- Closes the upper back of an electronics cabinet, and comes off for service.
- Datum: y from the centreline, z from the floor.
- The opening is ±443 wide with its top at z 588 and its upper corners cut by about 49. A lower cover ends at z 366.
- Strips behind it have M5 threads at y ±430.5, z 390 and 510, and at y ±30 and ±150, z 575.5.
- An 80 mm fan hangs on it at y −300, z 470, with M4 screws on a 71.5 square. Air needs a second way at the other side.
- An isolator handle, 36 across, turns at y 160, z 480.
- A socket and a button for 22.3 holes sit at y 222, z 455 and 505.
- A buzzer sounds behind y −70, z 477.
- Fingers must stay out. Indoors; 200 a year.

A removable flat cover needs no more than a laser-cut sheet: 2 mm DC01, powder coated. It lies inside the opening with a 1 mm gap all round, about 1.4 at the cut corners, so it is 884 mm wide and runs from z 367 to 587.

Eight 5.5 mm holes match the M5 threads. No hinge is needed for a door that is opened only for service.

The fan blows through nine slots, 58 x 4 mm at a pitch of 7, about 2,060 mm² in all. The same field is repeated at y +300, so air crosses the whole cabinet. Slots 5 mm wide would stop a finger but not its tip: ISO 13857 asks 10 mm between such a slot and a moving part, and the fan's blades turn right behind the 2 mm sheet. Behind a 4 mm slot, 2 mm is enough, and the sheet's own thickness gives it. Five shorter slots, 40 x 5 mm, let the buzzer be heard; nothing moves behind them.

The handle's hole is 40 mm, which leaves 2 mm all round. The door can therefore come off over the handle.

The model, in FreeCAD:

```python
"""Service door, drawn flat: x is the brief's y, y is the height above the floor, and the middle of the sheet lies on z = 0, with its outside toward +z."""

import FreeCAD as App
import Part
from FreeCAD import Vector
from math import radians, tan

SIDES = {"left": -1, "right": 1}
CLEAR = {3: 3.4, 4: 4.5, 5: 5.5, 6: 6.6, 8: 9, 10: 11}  # clearance holes, ISO 273
SKIN_T = 2
SEAM = 1
CAB_HALF, CAB_TOP, SHOULDER = 445, 590, 50
BUTTON_HOLE = 22.3  # IEC 60947-5-1
STRIP, STRIP_SCREWS, STRIP_Z = (340, 25), (-150, -30, 30, 150), 360
DOOR_Z, BUZZER_AT = 367, (35, -3)  # the door's lower edge; the buzzer, from the middle of its circuit board
FAN_AT = (-300, 470)
FAN_SCREWS = [(u, v) for u in (-35.75, 35.75) for v in (-35.75, 35.75)]
SERVICE_SOCKET = (222, 455)
RELEASE_BUTTON = (222, 505)
HANDLE_D = 36
BOARD_Y = -105
UNIT_Z = 480
CABINET_UNITS = [("Computer", -300), ("Network switch", -195), ("Safety controller", 10), ("Converter", 92), ("Main breaker", 160),
                 ("Contactor", 222), ("Contactor", 282), ("Bus block", 344)]


def holes(points, d):
    """Cutters for round holes through the sheet."""
    return [Part.makeCylinder(d / 2, 2 * SKIN_T, Vector(x, y, -SKIN_T)) for x, y in points]


def slots(middle, pitch, count, length, width):
    """Cutters for a column of level slots about middle."""
    r = width / 2
    h = length / 2 - r
    z = -SKIN_T
    a, b, c, d = Vector(-h, -r, z), Vector(h, -r, z), Vector(h, r, z), Vector(-h, r, z)
    wire = Part.Wire([
        Part.LineSegment(a, b).toShape(),
        Part.Arc(b, Vector(h + r, 0, z), c).toShape(),
        Part.LineSegment(c, d).toShape(),
        Part.Arc(d, Vector(-h - r, 0, z), a).toShape(),
    ])
    slot = Part.Face(wire).extrude(Vector(0, 0, 2 * SKIN_T))
    x, y = middle
    return [slot.translated(Vector(x, y + (i - (count - 1) / 2) * pitch, 0)) for i in range(count)]


SIGNS = list(SIDES.values())
BACK_SCREWS = [(s * (CAB_HALF - SKIN_T - STRIP[1] / 2), STRIP_Z + u) for s in SIGNS for u in STRIP_SCREWS]
BACK_SCREWS += [(u, CAB_TOP - SKIN_T - STRIP[1] / 2) for u in STRIP_SCREWS]
DOOR_SCREWS = [(y, z) for y, z in BACK_SCREWS if z > DOOR_Z]


def cabinet_outline(inset, foot):
    wide, top, cut = CAB_HALF - inset, CAB_TOP - inset, SHOULDER - inset * tan(radians(22.5))
    half = [(wide, foot), (wide, top - cut), (wide - cut, top)]
    corners = half + [(-y, z) for y, z in half[::-1]]
    points = [Vector(y, z, -SKIN_T / 2) for y, z in corners]
    return Part.Face(Part.makePolygon(points + points[:1]))


door = cabinet_outline(SKIN_T + SEAM, DOOR_Z).extrude(Vector(0, 0, SKIN_T))

# round the shoulders' corners
corner_edges = [e for e in door.Edges if abs(e.Length - SKIN_T) < 0.01 and e.CenterOfMass.y > DOOR_Z + 1]
door = door.makeFillet(5, corner_edges)

cutters = holes(DOOR_SCREWS, CLEAR[5])
cutters += holes([SERVICE_SOCKET, RELEASE_BUTTON], BUTTON_HOLE)
cutters += holes([(dict(CABINET_UNITS)["Main breaker"], UNIT_Z)], HANDLE_D + 4)
cutters += slots((BOARD_Y + BUZZER_AT[0], UNIT_Z + BUZZER_AT[1]), 9, 5, 40, 5)
cutters += holes([(FAN_AT[0] + u, FAN_AT[1] + v) for u, v in FAN_SCREWS], CLEAR[4])
for s in SIGNS:
    cutters += slots((s * FAN_AT[0], FAN_AT[1]), 7, 9, 58, 4)  # no wider: the fan's blades turn right behind the sheet, ISO 13857

result = door.cut(cutters)
Part.show(result)
```
